- Underside of a floor panel: it stiffens the slab above, bears on the supports and earths the panel.
- Datum: centre of the bearing plane, z = 0, z up.
- Slab: underside at z = 0.9, 593.95 mm square, 27 mm thick, modulus about 3 GPa. The rigid glue line is 0.1 mm, and conductive.
- Conductive edge strips: flat feet at z = 0.9, from 297.075 to 298.275 mm from the centre on all four sides. Beyond that they are bevelled. The glue under the feet is 0.1 mm thick, elastic and conductive.
- Supports: earthed heads 90 mm square centred at (±300, ±300), and stringers 20 mm wide along the lines at ±300.
- Ribs 2 mm thick stand on those lines at the heads.
- Load: 3,560 N on a 25 mm square anywhere on the panel, which bends the slab and stretches its underside.
- Dry rooms, 5 to 40 °C; 300,000 a year.

Tension at the underside calls for a stiff skin, and the earth path calls for bare metal. Galvanised steel DX51D gives both, with no further coat.

At 0.8 mm it fills the space under the glue line. Bonded rigidly, it makes the 27 mm slab about three times as stiff as the slab alone.

The blank is 596.55 mm square. It laps 1.2 mm under the strips' feet and ends where their bevel starts. Its edge stays 0.7 mm clear of the ribs and bears 8.3 mm on each stringer.

A flat shape can be blanked from coil in one stroke. The 0.5 mm corner radii exceed half the thickness, which suits the die. The burr side goes toward the glue, so the bearing face stays smooth.

The model, in FreeCAD:

```python
"""Bottom sheet. Bears on the pedestal heads and stringers; laps under the trims' feet all round, and earths them."""

from math import radians, tan
import FreeCAD as App
import Part
from FreeCAD import Vector

GRID = 600            # pedestal centres
HEIGHT = 30
JOINT = 0.2           # play between the trims of neighbours
SLOPE = 3             # the sides draw in toward the foot, so that the panel tilts out and leads itself back in
GLUE = 0.1            # each bond line
SHEET_T = 0.8         # takes the tension under a load
CORNER_R = 0.5        # die-cut corners
LAND_STOCK = 0.2      # milled off the top of each glued-on trim: the upright land that meets a neighbour
FOOT_BEVEL = 0.3      # round the trims' feet; the steel ends at its toe, inside the trims' faces
SIDE = GRID - JOINT                                  # over the lands
DRAW_IN = tan(radians(SLOPE))
CORE_Z = SHEET_T + GLUE
TRIM_H = HEIGHT - CORE_Z                             # flush with the core's underside and the walking face
LEAN = TRIM_H * DRAW_IN
FOOT_SIDE = SIDE + 2 * LAND_STOCK - 2 * LEAN         # over the trims' feet
SHEET_SIDE = FOOT_SIDE - 2 * FOOT_BEVEL

sheet = Part.makeBox(SHEET_SIDE, SHEET_SIDE, SHEET_T, Vector(-SHEET_SIDE / 2, -SHEET_SIDE / 2, 0))
corners = [e for e in sheet.Edges if abs(e.Vertexes[0].Z - e.Vertexes[1].Z) > SHEET_T / 2]
result = sheet.makeFillet(CORNER_R, corners)

Part.show(result)
```
